Close the front of a round, sealed robot body (IP67), five a year, behind which a 66 mm ring turns on the body's axis with a 0.55 mm gap. The ring's collar runs in a pressed-in bush, 52 mm outside and 2.4 mm deep, and its face on an O-ring of 56 mm bore and 2.5 mm cord, squeezed by a fifth; two drive shafts end 11.6 mm left and right of the axis in bushes 5.5 mm outside and 3.25 mm deep, each pushing sideways with up to 350 N. Three M4 tie screws at 74, 106 and 270 degrees on a 37 mm radius clamp the plate on sleeves with spigots of 5.5 by 2 mm, while M2.5 screws hold a lamp at (±17, ±17) mm and a camera bracket at (±9, 22.5) or (±9, −22.5) mm in front.

Everything precise faces the ring, so the seats are milled from that side in one setting, and only the rim's chamfer and the bracket threads come from the front. Aluminium 6061-T6 is ample: 350 N on a 5.5 by 3.25 mm bush seat is 20 MPa.

The thickness of 9.45 mm follows from what must stay watertight. The bush recess takes 2.6 mm and the blind shaft holes another 5.7 mm to the drill's point, which leaves 1.2 mm of wall in front. The bracket threads come the other way and stop 0.85 mm short of the recess.

The O-ring's groove is 1.45 mm deep; with the 0.55 mm gap that makes 2.0 mm for a 2.5 mm cord. It ends at 62.6 mm diameter, so the 66 mm disc keeps a 1.7 mm rim. The tie screws stand in lugs outside this seal, where their through holes can't leak into the body.

CAD program (CadQuery, mm):

```python
"""Front plate."""

import math
import cadquery as cq

PITCH = {2.5: 0.45, 3: 0.5, 4: 0.7, 5: 0.8, 8: 1, 10: 0.75, 12: 1, 14: 1, 16: 1, 22: 1}
CLEAR = {2.5: 2.9, 3: 3.4, 4: 4.5, 5: 5.5}
LEAD_IN = 0.3
RING_D = 66
LUG_BLEND = 3
MODULE = 0.8
RING_TEETH = 48
PINION_TEETH = 19
PINION_X = MODULE * (RING_TEETH - PINION_TEETH) / 2
FLANGE_T = 0.5
FLOAT = 0.05
SEAT = FLANGE_T + FLOAT
RING_BUSH_D = 52
O_RING, GROOVE = (56, 2.5), (3.3, 1.45)  # bore and cord; width and depth, for 20 per cent of squeeze, 11 with a thin cord, a deep gland and the ring tipped; the groove's inner wall holds the ring
RECESS = 2.6  # for a collar
TIE_R = 37
TIE_LUG_R = 4.5
SPIGOT_D, SPIGOT_L, SPIGOT_LEAD = 5.5, 2, 0.2  # on both ends of a tie sleeve
FRONT_TIES = (74, 106, 270)
BUSHES = {"tip": (4, 5.5, 4, 9.5, 0.75)}  # bore, outside, length, flange, its thickness
FRONT_Y = -10
FRONT_RIM = 0.7
BRACKET_HOLES, CLAMP_HOLES = (9, 22.5), (17, 17)  # on the front plate, to all four sides
FRONT = -1
REAR = 1
SIDES = (-1, 1)


def polar(radius, angle):
    return radius * math.cos(math.radians(angle)), radius * math.sin(math.radians(angle))


def four(x, y):
    return [(i * x, j * y) for j in SIDES for i in SIDES]


def holes(body, places, way, *steps, lead=0, point=False):
    """Holes that go in along a way: steps of (diameter, depth), with a lead-in and a drill's point if asked."""
    profile, top = [(0, 0), (steps[0][0] + 2 * lead, 0)], lead
    for d, depth in steps:
        profile += [(d, top), (d, depth)]
        top = depth
    profile.append((0, top + point * 0.3 * steps[-1][0]))
    tool = (
        cq.Workplane("XY")
        .polyline([(d / 2, way * depth) for d, depth in dict.fromkeys(profile)])
        .close()
        .revolve(360, (0, 0, 0), (0, 1, 0))
    )
    for place in places:
        body = body.cut(tool.translate(place))
    return body


def tapped(body, places, way, m, grip):
    """Blind tapped holes for screws that go in by grip."""
    return holes(body, places, way, (m, grip + 1.6 * PITCH[m]), (m - PITCH[m], grip + 3.3 * PITCH[m]), point=True)


def reamed(body, places, way, d, depth):
    return holes(body, places, way, (d, depth), (round(d, 1) - 0.2, depth + 0.6), lead=LEAD_IN, point=True)


def at_y(y, points):
    return [(x, y, z) for x, z in points]


PINIONS = [(side * PINION_X, 0) for side in SIDES]
TIES = [polar(TIE_R, angle) for angle in FRONT_TIES]

# The round body with lugs for tie screws
seat_plane = cq.Workplane("XZ", origin=(0, -SEAT, 0))
thickness = -SEAT - FRONT_Y
plate = seat_plane.circle(RING_D / 2).extrude(thickness)
for angle in FRONT_TIES:
    lug = (
        seat_plane.pushPoints([polar(TIE_R / 2, angle)])
        .slot2D(TIE_R + 2 * TIE_LUG_R, 2 * TIE_LUG_R, angle)
        .extrude(thickness)
    )
    plate = plate.union(lug)

# Inside corners, where the lugs leave the round body
plate = (
    plate.edges("|Y")
    .filter(lambda e: math.hypot(e.Center().x, e.Center().z) < RING_D / 2 + 0.01 and abs(e.Center().z) > 1)
    .fillet(LUG_BLEND)
)
plate = plate.faces("<Y").edges().chamfer(FRONT_RIM)

# The seat of the ring's bush, the groove for its O-ring, and the seats of the tie sleeves' spigots
plate = holes(plate, [(0, -SEAT, 0)], FRONT, (RING_BUSH_D, RECESS), lead=LEAD_IN)
plate = plate.cut(seat_plane.circle(O_RING[0] / 2 + GROOVE[0]).circle(O_RING[0] / 2).extrude(GROOVE[1]))
plate = holes(plate, at_y(-SEAT, TIES), FRONT,
              (SPIGOT_D, SPIGOT_L + 0.5), (SPIGOT_D - 0.2, SPIGOT_L + 1.1), lead=SPIGOT_LEAD)

# The tips of both pinion shafts, and the tie screws
plate = reamed(plate, at_y(-SEAT - RECESS, PINIONS), FRONT, BUSHES["tip"][1], 3.5)
plate = holes(plate, at_y(FRONT_Y, TIES), REAR, (CLEAR[4], -FRONT_Y))

plate = tapped(plate, at_y(FRONT_Y, four(*BRACKET_HOLES) + four(*CLAMP_HOLES)), REAR, 2.5, 3.9)  # the camera fits above or below the lamp

result = plate
```
